The core of a servo motor's rotor is a stack of 120 equal sheets, 60 mm long in all. It carries the magnets and passes their torque to the shaft.
- Shaft: 36 mm diameter, with a keyway 5 wide and 2.5 deep. The stack is bonded to it.
- Magnets: two rings, 64 mm bore, bonded on with silicone adhesive. They hardly grow with heat, are brittle, and must be centred by the core.
- Peak torque 17 N m, both ways; 3,000 rpm.
- From 20 to 100 °C.
- A low moment of inertia is welcome.
- 1,440,000 sheets a year.

60 mm over 120 sheets makes 0.5 mm electrical steel. At this number a compound die cuts bore, tab, holes and rim in one stroke, so they run true to each other.

Heat decides the rim. The steel grows by 32 x 12e-6 x 80 = 0.03 mm in radius and would load a brittle ring fitted tightly. Eight lands, 2 mm wide, centre the rings with 0.05 mm of play. Between them the rim lies 0.3 mm below the ring and leaves room for the adhesive.

The bore is 36.04, for a thin bond. A tab 4.94 wide enters the keyway by 2.2 mm and stays 0.3 off its floor. Should the bond fail, 17 N m presses the tabs' flanks with about 10 MPa.

Eight holes of 7 mm on a 48 mm circle take out about 14 % of the sheet's area, and with it mass and inertia.

CAD program (build123d, mm):

```python
"""Rotor lamination."""

from build123d import *

SHEET = 0.5
CORE_SEAT_D = 36
MAGNET_BORE = 64
BOND_GAP = 0.04
MAGNET_BOND, CORE_LANDS, LAND_WIDE, LAND_PLAY = 0.3, 8, 2, 0.05
CORE_D = MAGNET_BORE - 2 * MAGNET_BOND
CORE_HOLES, CORE_HOLE_D, CORE_HOLE_CIRCLE = 8, 7, 48
TAB_WIDE, TAB_DEEP = 5, 2.5


def core_outline():
    with BuildSketch() as sketch:
        Circle(MAGNET_BORE / 2 - LAND_PLAY)
        with BuildSketch(mode=Mode.INTERSECT):
            Circle(CORE_D / 2)
            with PolarLocations(CORE_D / 2, CORE_LANDS):
                Rectangle(LAND_WIDE, LAND_WIDE)
        Circle((CORE_SEAT_D + BOND_GAP) / 2, mode=Mode.SUBTRACT)
        with Locations((CORE_SEAT_D / 2, 0)):
            RectangleRounded(2 * (TAB_DEEP - 0.3), TAB_WIDE - 0.06, 0.4)
        with PolarLocations(CORE_HOLE_CIRCLE / 2, CORE_HOLES, 180 / CORE_HOLES):
            Circle(CORE_HOLE_D / 2, mode=Mode.SUBTRACT)
    return sketch.sketch


with BuildPart() as part:
    extrude(core_outline(), SHEET)

result = part.part
```
